Customers bolt their fixtures to this work table, which shuttles under the needle of a benchtop glue robot. Our fixtures use M4 screws on a 40 mm grid, and the smallest need five positions across by four deep.

It rests on two parallel walls, each 8 mm wide and 84 mm long, centred 72 mm either side of the middle. Each wall has M4 threads 33 mm ahead of and behind the middle, and a 4 mm dowel at the middle standing 4 mm high. A fixed sheet cover lies 4.5 mm below the tops of the walls, with screw heads 1.7 mm high on it. The load is up to 10 kg, accelerated at 3 m/s²; every gram of table is moved too. It should sag less than 0.02 mm at the centre. The surface must stay flat and clear of screw heads, and glue will be scraped off it. Quantity: 300 a year.

Five by four holes at 40 mm span 160 x 120 mm. With a margin of 15 mm at the sides and 12.5 mm front and rear, the table is 190 x 145 mm.

Aluminium plate, 6061 and 9.53 mm thick, keeps the moving mass at about 0.7 kg. Between the walls, 144 mm apart, 10 kg at the centre sags F·L³/(48·E·I), with I = 10,460 mm⁴: about 0.008 mm.

The grid is tapped right through, which gives M4 more than two diameters of thread and lets glue be pushed out. Fixture screws mustn't stand out more than 2.5 mm below, or they can hit the cover's screws.

Four M4 screws hold the table, their heads in 4.5 mm counterbores, just below the surface. A blind hole and a blind slot from below slip over the dowels, so that a table can be exchanged without losing the position of taught points. With two round holes an exchanged table might not go on: they have about 0.01 mm of play on the dowels, and spacings of 144 mm in two pieces can easily differ by 0.02 mm. The slot is 4.02 mm wide and 5 mm long, its length pointing to the hole, which leaves the dowel 0.5 mm each way.

The table is anodised to resist scraping. The dowel hole and the slot are plugged meanwhile, as a film 0.01 mm thick would use up their play.

The part in CadQuery (millimetres):

```python
"""Table."""

import math
import cadquery as cq

PLATE_10 = 9.53
TAP_D = 4
CLEARANCE_D = 4.5
COUNTERBORE_D, COUNTERBORE_DEPTH = 8, 4.5
DOWEL_D, DOWEL_L, DOWEL_DEPTH, DOWEL_FIT = 4, 10, 6, 0.02
DRILL_POINT = 140
LEAD_IN = 0.4
TABLE_W = 190
TABLE_D = 145
TABLE_GRID = 40
SADDLE_HALF = 76
SADDLE_WALL = 8

SADDLE_SCREW_V, SADDLE_SCREW_U = SADDLE_HALF - SADDLE_WALL / 2, 33
HOLE_D = DOWEL_D + DOWEL_FIT
HOLE_DEPTH = DOWEL_L - DOWEL_DEPTH + 1
PILOT_D, PILOT_DEPTH = round(HOLE_D - 0.2, 1), HOLE_DEPTH + 0.5

table = (
    cq.Workplane("XY")
    .box(TABLE_W, TABLE_D, PLATE_10, centered=(True, True, False))
    .edges("|Z")
    .fillet(2)
)

# fixture grid
table = (
    table.faces(">Z")
    .workplane(origin=(0, 0, 0))
    .rarray(TABLE_GRID, TABLE_GRID, 5, 4)
    .hole(TAP_D)
)

# saddle
table = (
    table.faces(">Z")
    .workplane(origin=(0, 0, 0))
    .rarray(2 * SADDLE_SCREW_V, 2 * SADDLE_SCREW_U, 2, 2)
    .cboreHole(CLEARANCE_D, COUNTERBORE_D, COUNTERBORE_DEPTH)
)

# dowel
dowel_hole = (
    cq.Workplane("XZ")
    .polyline([
        (0, 0),
        (HOLE_D / 2 + LEAD_IN, 0),
        (HOLE_D / 2, LEAD_IN),
        (HOLE_D / 2, HOLE_DEPTH),
        (PILOT_D / 2, HOLE_DEPTH),
        (PILOT_D / 2, PILOT_DEPTH),
        (0, PILOT_DEPTH + PILOT_D / 2 / math.tan(math.radians(DRILL_POINT / 2))),
    ])
    .close()
    .revolve(360, (0, 0), (0, 1))
    .translate((-SADDLE_SCREW_V, 0, 0))
)
table = table.cut(dowel_hole)

# points to the dowel hole, and takes up differences in spacing
dowel_slot = (
    cq.Workplane("XY")
    .rect(5, HOLE_D)
    .extrude(HOLE_DEPTH)
    .edges("|Z")
    .fillet(1.5)
    .translate((SADDLE_SCREW_V, 0, 0))
)
table = table.cut(dowel_slot)
table = (
    table.faces("<Z")
    .edges(cq.selectors.BoxSelector((SADDLE_SCREW_V - 3, -3, -1), (SADDLE_SCREW_V + 3, 3, 1)))
    .chamfer(LEAD_IN)
)

result = table
```
